The sliding barrel of our air catapult comes apart into three lengths. Design the half of the coupling that sits on a length's rear end; two per catapult, 60 a year.

Datum: the joint face, z aft, on the barrel's axis. The tube is 76.2 mm outside and 69.8 mm inside, and ends square at z = −6. The other half brings a spigot of 81.94 mm, which seats at z = 0 and has an O-ring at z = 5, and an M90 × 2 male thread from z = 13 to 29.

A piston seal passes through the joint under 21 bar, and enters from the rear when the catapult is put together.

The coupling passes on 1.9 kN m of bending and 3 kN of pull. Outside, it runs forward over a sprung saddle at up to 25 m/s. The saddle can dip 20 mm below the tube. Its tail, which meets the coupling first, is a ramp that falls at 8 degrees to 17 mm below the tube. Crews screw the joint by hand in the field.

Everything here is round and concentric, so it is turned from thick 6061 tube in two chuckings. The tube is bonded into a socket about 45 mm deep. A 6 mm lip seats its end, and a shallow cone in the lip leads the piston seal into the bore.

Behind the lip an 82 mm seat takes the spigot and its O-ring. The thread follows after a relief, from z = 17 to 32, so the seal slides on a plain bore.

The weakest section is the socket, 88 mm outside and 76.6 inside: 1.9 kN m gives 67 MPa there, against a yield of 240.

The grip is 104 mm across, so the saddle dips 14 mm of its 20. It meets a step of 6 mm with a 3 mm radius, then a 45 degree ramp that ends in an 8 mm radius. The surface is hard anodised because it slides there.

The part in CadQuery (millimetres):

```python
"""Female ferrule."""

import cadquery as cq

barrel_d = 76.2
barrel_wall = 3.2
lip = 6
spigot_r = 41
tube_play = 0.2  # a side, round drawn tube that is bonded in a turned seat
coupling_thread = (90, 2)
grip_r = 52

barrel_bore = barrel_d - 2 * barrel_wall

bore_r = barrel_bore / 2
socket_r = barrel_d / 2 + tube_play
thread_r = coupling_thread[0] / 2
ferrule_r = 44
ferrule_back = -lip - 45
mouth = [(thread_r, 32), (thread_r, 17), (thread_r + 0.5, 17), (thread_r + 0.5, 12), (spigot_r + 0.7, 12), (spigot_r, 10), (spigot_r, 0), (bore_r + 0.5, 0)]

part = (
    cq.Workplane("XZ")
    .polyline([(socket_r + 1, ferrule_back), (ferrule_r, ferrule_back), (ferrule_r, -18), (grip_r, -10), (grip_r, 31), (grip_r - 1, 32), *mouth,
               (bore_r, -lip), (socket_r, -lip), (socket_r, ferrule_back + 1)])
    .close()
    .revolve(360, (0, 0, 0), (0, 1, 0))
)
part = part.faces("<Z").edges(cq.selectors.RadiusNthSelector(-1)).fillet(3)
part = part.edges(cq.selectors.NearestToPointSelector((0, 0, -10))).fillet(8)

result = part
```
